Two upright plates clamp a lifting fork's gearmotor on top of a toy robot. Datum: the deck's top face at its rear edge; y forward, z up, in mm.

- The deck is 2.5 thick, with a slot 20 long and 4.1 wide centred at y 54. A cross key, 10 wide and 2.5 thick, runs directly under the deck at y 54.
- The gearmotor lies against the inner face. M3 through holes at y 61.4, z 2.95 and 20.45.
- Its strap's catches stand 1.2 proud at y 49 to 52, z 9.5 to 14. Leads leave at y 31 to 33, z 2.8 to 6.
- A cap between the plates, 2.5 thick, has its underside at z 23 and a tab 10 long at y 44.
- Loads per plate: 25 N down through the cap's tab, up to 51 N pulling the plate off the deck.
- The raised fork's rear edge runs from y 75, z 6 through y 66, z 18 to y 62, z 30; stay behind it.
- Indoors, no glue, 20,000 a year.

The deck's slot sets 4 mm sheet, and laser-cut plywood gives every hole and slot in one outline.

A 20 mm tab passes through the deck and hangs 9 mm below its top face. The key's slot lies just under the deck, with about 3.8 mm of wood beneath it to take the 51 N pull.

A stepped window, 23.5 mm long, clears the strap's catches and lets the leads out. The strip above it carries the cap: under the tab it is 5.5 mm high, so 25 N gives 25 x 23.5 / 4 / (4 x 5.5² / 6) = 7 MPa, which plywood stands.

Around the cap's tab the plate rises to a lug 29.5 mm high, closing 3.8 mm of wood over the slot. Ahead of it the top drops to 23.8 mm, leaving about 1.6 mm round the upper screw hole. The front edge slopes from y 69 to 64, behind the raised fork.

The part in build123d (millimetres):

```python
"""Cradle side. Origin on the top deck, at its rear edge. The window clears the motor's strap and leads.

Drawn flat: x runs forward (the brief's y), y runs up (the brief's z), and the thickness is along z.
"""

from build123d import *

THIN = 2.5                  # birch modelling ply: the deck, the cap and the key
THICK = 4                   # all that stands fore and aft
PLAY = 0.1                  # slots are this much over their sheet
GRIP = 0.2                  # and the gap between their crush ribs this much under it
RIB_R = 1.5
RIB_PITCH = 6
LEAD_IN = 0.4               # on the corners of tabs
PIERCE_D = 2.9              # the least opening that the laser starts in a thick piece
MOUNT_Y, MOUNT_PITCH, MOUNT_HOLE = 20.6, 17.5, 3.2
PIVOT_Y, PIVOT_H = 82, 11.7
CRADLE_REAR, CRADLE_FRONT, CRADLE_BROW, CRADLE_H = 24.5, 69, 64, 22
BROW_H, BROW_R = 23.8, 3
LUG_REAR, LUG_FRONT, LUG_H = 32, 54, 29.5
CRADLE_TAB_Y, CRADLE_TAB = 54, 20
KEY_W = 10
KEY_WEB = 4
LID_H = 23
LID_TAB_Y, LID_TAB = 44, 10


def rounded_outline(*corners):
    """A closed outline through (x, y) or (x, y, radius)."""
    with BuildSketch(mode=Mode.PRIVATE) as outline:
        with BuildLine():
            Polyline(*(c[:2] for c in corners), close=True)
        make_face()
        for x, y, radius in (c for c in corners if len(c) == 3):
            fillet(outline.vertices().sort_by_distance((x, y, 0))[0], radius)
    face = outline.face()
    return face if face.normal_at().Z > 0 else -face


def tab(width, length):
    """A tab that stands on the origin and points along +y, with its lead-in."""
    w = width / 2
    return rounded_outline((-w, 0), (w, 0), (w, length - LEAD_IN), (w - LEAD_IN, length),
                           (LEAD_IN - w, length), (-w, length - LEAD_IN))


def rib_gap(sheet):
    """From centre to centre of two crush ribs that face each other across a sheet."""
    return sheet - GRIP + 2 * RIB_R


def slot(sheet, length):
    """A ribbed slot along x for a tab of that sheet."""
    pairs = max(2, round(length / RIB_PITCH))
    with BuildSketch(mode=Mode.PRIVATE) as opening:
        Rectangle(length, sheet + PLAY)
        with GridLocations(length / pairs, rib_gap(sheet), pairs, 2):
            Circle(RIB_R, mode=Mode.SUBTRACT)
        if sheet < PIERCE_D:
            Circle(PIERCE_D / 2)    # it swells in the middle for the beam to pierce
    return opening.face()


with BuildPart() as side:
    with BuildSketch():
        add(rounded_outline((CRADLE_REAR, 0), (CRADLE_FRONT, 0), (CRADLE_BROW, BROW_H, BROW_R), (LUG_FRONT, BROW_H),
                            (LUG_FRONT, LUG_H), (LUG_REAR, LUG_H), (LUG_REAR, CRADLE_H), (CRADLE_REAR, CRADLE_H)))
        with Locations((CRADLE_TAB_Y, 0)):
            add(tab(CRADLE_TAB, 2 * THIN + KEY_WEB), rotation=180)
        with Locations((CRADLE_TAB_Y, -1.5 * THIN)):                        # for the key
            add(slot(THIN, KEY_W), mode=Mode.SUBTRACT)
        with Locations((LID_TAB_Y, LID_H + THIN / 2)):
            add(slot(THIN, LID_TAB), mode=Mode.SUBTRACT)
        with Locations((CRADLE_REAR + 5, CRADLE_H / 2)):
            Rectangle(5.5, 17, align=(Align.MIN, Align.CENTER), mode=Mode.SUBTRACT)
            Rectangle(23.5, 12.5, align=(Align.MIN, Align.CENTER), mode=Mode.SUBTRACT)
        with Locations((PIVOT_Y - MOUNT_Y, PIVOT_H)), GridLocations(0, MOUNT_PITCH, 1, 2):   # TT mounting holes
            Circle(MOUNT_HOLE / 2, mode=Mode.SUBTRACT)
    extrude(amount=THICK)

result = side.part
```
